The free-running wheels of a small tracked robot are each made of two moulded halves bolted face to face. This part sits in the middle of the wheel and carries its bearings. 400 are needed a year.

Datum: wheel axis and the plane where the halves meet.

- Each half has a hexagonal socket 20.5 mm deep, 46.5 mm across flats at the joint and 46.1 mm at its floor. Socket corners have a 3 mm radius, and the floor's edge 1.5 mm.
- Two 6004 bearings (20 × 42 × 12 mm), with their outer faces 20.5 mm either side of the datum plane. A 17 mm spacer stands between their inner rings.
- The axle stands still and the wheel turns, at up to 200 rpm.
- Worst radial load: 1.8 kN in the datum plane, at a step with full belt pull.
- Mud and water reach the wheel.

The outer rings turn with the wheel under a load that keeps its direction, so they would creep in a loose seat. I bore both seats 0.02 mm under 42 mm and press the bearings in. Each seat is 11.8 mm deep, so the bearings stand 0.2 mm out of the part's ends, with their outer faces 20.5 mm from the datum plane. The 38 mm bore between them leaves a 17 mm land, which matches the spacer, so both pairs of rings are located alike.

Outside, the part is a hexagon 46 mm across flats and 40.6 mm long, which fits both sockets and can't turn in them. I turn the blank to 52 mm first. This takes the points off the hexagon, which would be 53.1 mm across, and clears the sockets' 3 mm corners. The 4 mm chamfers at the ends clear the rounded floor edge near the hexagon's corners, but at the middle of the flats only 1 mm of chamfer is left against the 1.5 mm radius. A part as long as both sockets, 41 mm, would touch there about 0.06 mm before it reached the floor, and keep the halves from closing. So I make it 0.2 mm shorter at each end, which leaves a gap of about 0.14 mm there.

Over the bearings 2 mm of metal remains at the flats, less at the chamfered ends, backed by the socket walls. Aluminium 6061-T6, turned and bored, with the hexagon milled from both ends, is enough for 0.9 kN per bearing. It is anodised against the wet.

The part in FreeCAD (millimetres):

```python
"""Idler hub."""

import FreeCAD as App
import Part
from FreeCAD import Vector
from math import cos, radians, sin, sqrt

HUB_AF = 46
HUB_D = 52
HUB_L = 40.6  # 0.2 mm short of each socket's floor, to clear its rounded edge at the flats
N7 = 0.02


def polar(r, angle):
    return r * cos(radians(angle)), r * sin(radians(angle))


def ring(r, count, start=0.0):
    return [polar(r, start + 360 * k / count) for k in range(count)]


def hexagon(af):
    corners = [Vector(x, y, 0) for x, y in ring(af / sqrt(3), 6, 30)]
    return Part.Face(Part.makePolygon(corners + corners[:1]))


def spin(profile):
    """Revolves the corners (radius, z) about Z."""
    corners = [Vector(r, 0, z) for r, z in profile]
    face = Part.Face(Part.makePolygon(corners + corners[:1]))
    return face.revolve(Vector(0, 0, 0), Vector(0, 0, 1), 360)


def hub(bore, seat, depth, lead=0.5):
    """A hexagonal sleeve with a flat-bottomed bearing seat at each end."""
    end = HUB_L / 2
    chamfer = 4  # the chamfers are for the rounded floor edge of the wheel halves' sockets
    upper = [
        (HUB_D / 2, end - chamfer),
        (HUB_D / 2 - chamfer, end),
        (seat / 2 + lead, end),
        (seat / 2, end - lead),
        (seat / 2, end - depth),
        (bore / 2, end - depth),
    ]
    lower = [(r, -z) for r, z in reversed(upper)]
    sleeve = spin(upper + lower)
    prism = hexagon(HUB_AF).extrude(Vector(0, 0, HUB_L))
    prism.translate(Vector(0, 0, -end))
    return sleeve.common(prism)


idler = hub(38, 42 - N7, 11.8)  # the bearings stand 0.2 mm out

result = idler
Part.show(result)
```
